**Job:** spread the reaction of two hip drives round the pelvis, inside a sewn, padded belt.

**Datum:** middle of the back; girth measured round the belt, z down.

- The belt runs from z −44 to +47 at the back. Its top edge drops to z −31.5 at girth 181, where tapering front wings begin.
- Edge binding is sewn on, and covers 7 mm in from every edge.
- Four 6 mm spacers pass through at x ±51, z −23 and +14. They stand on a bent steel spine, whose bends scatter, so the housing's holes over them are 6.8 mm.
- On each side a 38 mm wide loop panel, centred at z −3.5 from girth 112 to 202, is sewn through this part. It pulls with up to 250 N in shear.
- A cross seam closes each wing at girth 234.
- The belt bends round radii of about 50 mm, and flexes with every wearer.
- Sweat; 500 a year.

This layer has to be stiff in its own plane and limp across it. A 1 mm sheet of polypropylene does both. Bent round 50 mm it strains by 0.5 / 50 = 1 %, and 250 N over its 60 mm height at the wing's start is only about 4 MPa. Sweat doesn't harm it, and a needle goes through it.

It is die cut flat and takes its curve from the belt, so there is no forming tool. The outline follows the belt 9 mm inside its edges, measured along z, which keeps it 2 mm clear of the binding, and 1.3 mm along the wings' sloping top: the edge seam stays soft, and no plastic edge works through it.

Each end runs 50 mm into the wing, to girth 231. That is past the loop panel and just short of the cross seam. Only the panel's upper front corner stands out, by up to 5 mm over the sheet's sloping top, and is sewn to the cloth alone there. The ends have 8 mm corners, so that they don't dig into the foam. Four holes over the spacers locate the sheet at the back. They are 6.8 mm, like the housing's, which leaves 0.4 mm all round for the spacers' scatter. Holes of 6 mm would leave none, and the sheet might not go over all four.

The model, in build123d:

```python
"""Belt stiffener, as it lies in the belt. The frame's origin is 57.5 mm behind the sheet's outer face at the middle of the back; x runs to the wearer's left, y toward the wearer and z down."""

import math
from functools import cache
from build123d import *

SLIDE_ANGLE = 32
HAND = {"left": 1, "right": -1}
SIDES = list(HAND)


def along(track, place):
    """A track's value: straight runs, blended at the corners."""
    slopes = [(b[1] - a[1]) / (b[0] - a[0]) for a, b in zip(track, track[1:])]
    value = track[0][1] + slopes[0] * (place - track[0][0])
    for (corner, _, blend), before, after in zip(track[1:], slopes, slopes[1:]):
        past = place - corner
        value += (after - before) * (past if past > blend else max(past + blend, 0) ** 2 / (4 * blend))
    return value


def rod(d, start, end, draft=0):
    """A round solid from start to end that narrows by the draft."""
    run = Vector(end) - Vector(start)
    plane = Plane(origin=start, z_dir=run)
    if draft:
        return Solid.make_cone(d / 2, d / 2 - run.length * math.tan(math.radians(draft)), run.length, plane)
    return Solid.make_cylinder(d / 2, run.length, plane)


SLIDE_Z = -4.5  # midway between the upper and the lower spacers
POST_X = (47, 55)
POST_SCREW_Z = 18.5
SHELL_SCREWS = [(hand * sum(POST_X) / 2, SLIDE_Z) for hand in (1, -1)]
BELT_BACK = 56.5
SPACER_D, SPACER_PLAY = 6, 0.8  # the holes over the spacers are so much wider, for the scatter of the spine's bends
BELT_SCREWS = [(x, z + way * POST_SCREW_Z) for x, z in SHELL_SCREWS for way in (1, -1)]
BELT_THICK, BELT_FLAT, BELT_BENDS = 8, 61, (50, 53)
BELT_RUN, BELT_TOE = {"left": 34, "right": 6}, {"left": 4, "right": 1}
WING_START, WING_TAPER, WING_LONG, WING_TIP, WING_TIP_R, WING_BLEND = 181, 12, 106, (8, 29), 13, 45  # round the waist from the middle of the back
BELT_TOP, BELT_BOTTOM = [(0, -44, 0), (66, -44, 22), (WING_START, -31.5, 0)], 47
BELT_LAYERS = {"shell": (-4, -3), "stiffener": (-3, -2), "foam": (-3, 2), "mesh": (2, 4)}  # from the middle toward the wearer; the stiffener sinks into the foam
STIFFENER_INSET, STIFFENER_LONG, STIFFENER_CORNER = 9, 50, 8
BELT_MIDDLE = BELT_BACK + BELT_THICK / 2


@cache
def belt_half(side, inward=0):
    """The belt's line in plan from the middle of the back to where a wing starts."""
    turns = (SLIDE_ANGLE, 90 - SLIDE_ANGLE + BELT_TOE[side])
    rest = WING_START - BELT_FLAT - BELT_RUN[side] - sum(radius * math.radians(turn) for radius, turn in zip(BELT_BENDS, turns))
    with BuildLine() as half:
        line = Line((0, BELT_MIDDLE + inward), (HAND[side] * BELT_FLAT, BELT_MIDDLE + inward))
        for radius, turn, run in zip(BELT_BENDS, turns, (BELT_RUN[side], rest)):
            arc = JernArc(line @ 1, line % 1, radius - inward, HAND[side] * turn)
            line = PolarLine(arc @ 1, run, direction=arc % 1)
    return half.wire()


def on_girth(side, girth, z=0):
    """So far round the belt's middle line: x runs on along it and y is the frame's z."""
    line = belt_half(side)
    ahead = line % (girth / WING_START)
    return Plane(line @ (girth / WING_START) + Vector(0, 0, z), x_dir=ahead, z_dir=ahead.cross(Vector(0, 0, 1)))


def belt_top(girth):
    return along(BELT_TOP, abs(girth))


def wing_corners(inset=0, long=WING_LONG, tip=WING_TIP_R):
    """Corners of a wing with their radii, from its top edge round: x runs ahead and y is the frame's z."""
    roots, share = (belt_top(WING_START + WING_TAPER), BELT_BOTTOM), (long - WING_TAPER) / (WING_LONG - WING_TAPER)
    tips = [(long, root + (z - root) * share + way * inset, tip) for root, z, way in zip(roots, WING_TIP, (1, -1))]
    return [(WING_TAPER, roots[0] + inset, WING_BLEND), *tips, (WING_TAPER, roots[1] - inset, WING_BLEND)]


def ply_shape(name):
    """How far a ply lies inside the belt's edges, and the length and corners of its wings."""
    return (STIFFENER_INSET, STIFFENER_LONG, STIFFENER_CORNER) if name == "stiffener" else (0, WING_LONG, WING_TIP_R)


@cache
def wing_edge(inset=0, *end):
    corners = wing_corners(inset, *end)
    with BuildLine() as edge:
        FilletPolyline((0, belt_top(WING_START) + inset), *[corner[:2] for corner in corners], (0, BELT_BOTTOM - inset), radius=[corner[2] for corner in corners])
    return edge.wire()


name = "stiffener"

outside, inside = BELT_LAYERS[name]
low, inset, edge = BELT_TOP[0][1] - 2, ply_shape(name)[0], wing_edge(*ply_shape(name))
rim = [run for side in SIDES for inward in (outside, inside) for run in belt_half(side, inward).edges()] + [Edge.make_line(belt_half(side, outside) @ 1, belt_half(side, inside) @ 1) for side in SIDES]
wing = Face(Wire([*edge.edges(), Edge.make_line(edge @ 0, edge @ 1)]))
stations = [(side, WING_START * k / 30) for side, steps in (("right", range(30, 0, -1)), ("left", range(31))) for k in steps]
above = [on_girth(side, girth, belt_top(girth) + inset) * Rot(0, 90 * HAND[side], 0) * Pos(0, -15) * Wire.make_rect(2 * BELT_THICK, 30) for side, girth in stations]
with BuildPart() as layer:
    add(Solid.extrude(Pos(0, 0, low) * Face(Wire(rim)), (0, 0, BELT_BOTTOM - inset - low)))
    add(Solid.make_loft(above), mode=Mode.SUBTRACT)
    for side in SIDES:
        start = on_girth(side, WING_START).offset(-HAND[side] * outside)
        add(Solid.extrude(start * wing, start.z_dir * HAND[side] * (outside - inside)))
    add([rod(SPACER_D + SPACER_PLAY, (x, BELT_BACK - 1, z), (x, BELT_BACK + BELT_THICK + 1, z)) for x, z in BELT_SCREWS], mode=Mode.SUBTRACT)

result = layer.part
```
